- Purpose: keeps what a drive wheel throws up out of the electronics bay of an indoor robot.
- Datum: floor z = 0, axle at y = 0, z = 85 mm; x from the robot's centre line.
- Wheel: 170 mm across, tyre from x = 182.5 to 227.5. It swings ±3.2° about a pivot at y = −165, z = 55, and its rubber stop can yield for another 1.5 mm or so of rise.
- It stands on a steel base plate, top at z = 28, whose wheel opening reaches y = ±88.
- A flat cheek closes the inboard side at x = 179; the frame's steel wall closes the outboard side at x = 233.5.
- Motor drivers begin at y = ±97; a flange above begins at z = 201.
- Load: dirt and spray only.
- Quantity: 600 a year.

The moving tyre sets the shape. At full swing the axle rises 9.2 mm and shifts 1.9 mm forward, so an arch needs more room on top than at the sides.

I make the inside 184 mm wide with its crown at z = 185, joined by two radii of 85 mm. At rest that leaves 15 mm over the tyre and 7 mm beside it. At full swing the smallest gap is 5.1 mm, enough for the stop to yield.

The legs stand at y = ±92, 4 mm outside the opening, so they rest on the base plate. Outside, the arch reaches y = ±93.5 and clears the drivers by 3.5 mm.

It carries nothing, so 1.5 mm DC01 will do. The blank is a plain laser-cut strip, 54.5 mm wide to fill the space from cheek to wall. The large radii are rolled, and the strip is welded in and coated with the frame.

CAD program (build123d, mm):

```python
"""Mudguard. The arch that keeps a tyre's spray out of the bay. Here x = 0 is the cheek's face, 179 from the robot's centre line."""

from build123d import *

SKIN = 1.5
BODY_X = 240
COVER_PLAY = 1  # a side, between the covers and the frame
CLEARANCE = 24
PLATE = 4
FLOOR_Z = CLEARANCE + PLATE
FRAME_X = BODY_X - SKIN - COVER_PLAY
WALL_X = FRAME_X - PLATE
WHEEL_D = 170
WELL_RISE = 15  # room over tyre and axle: both stay clear while the bump washer is squeezed
WELL_X, WELL_Y, WELL_Z, WELL_R = 179, 92, WHEEL_D + WELL_RISE, 85


def beside(points, by):
    """The polyline that runs `by` to the left of this one."""
    ways = [(Vector(b) - Vector(a)).normalized() for a, b in zip(points, points[1:])]
    lefts = [Vector(-w.Y, w.X) for w in ways]
    return [tuple(Vector(p) + (a + b) * (by / (1 + a.dot(b))))[:2] for p, a, b in zip(points, lefts[:1] + lefts, lefts + lefts[-1:])]


def folded(middle, t, r=None):
    """The section of a sheet that is bent along this middle line, with an inside radius of r or one thickness."""
    r = r or t
    left, right = beside(middle, t / 2), beside(middle, -t / 2)
    with BuildSketch() as section:
        Polygon(*right, *left[::-1], align=None)
        for k in range(1, len(middle) - 1):
            a, b, c = (Vector(p) for p in middle[k - 1:k + 2])
            inner, outer = (left, right) if (b - a).cross(c - b).Z > 0 else (right, left)
            fillet(section.vertices().sort_by_distance((*inner[k], 0))[0], r)
            fillet(section.vertices().sort_by_distance((*outer[k], 0))[0], r + t)
    return section.sketch


X = (1, 0, 0)

y, z = WELL_Y + SKIN / 2, WELL_Z + SKIN / 2
section = folded([(-y, FLOOR_Z), (-y, z), (y, z), (y, FLOOR_Z)], SKIN, WELL_R)
with BuildPart() as arch:
    extrude(Plane.YZ * section, WALL_X - WELL_X, X)

result = arch.part
```
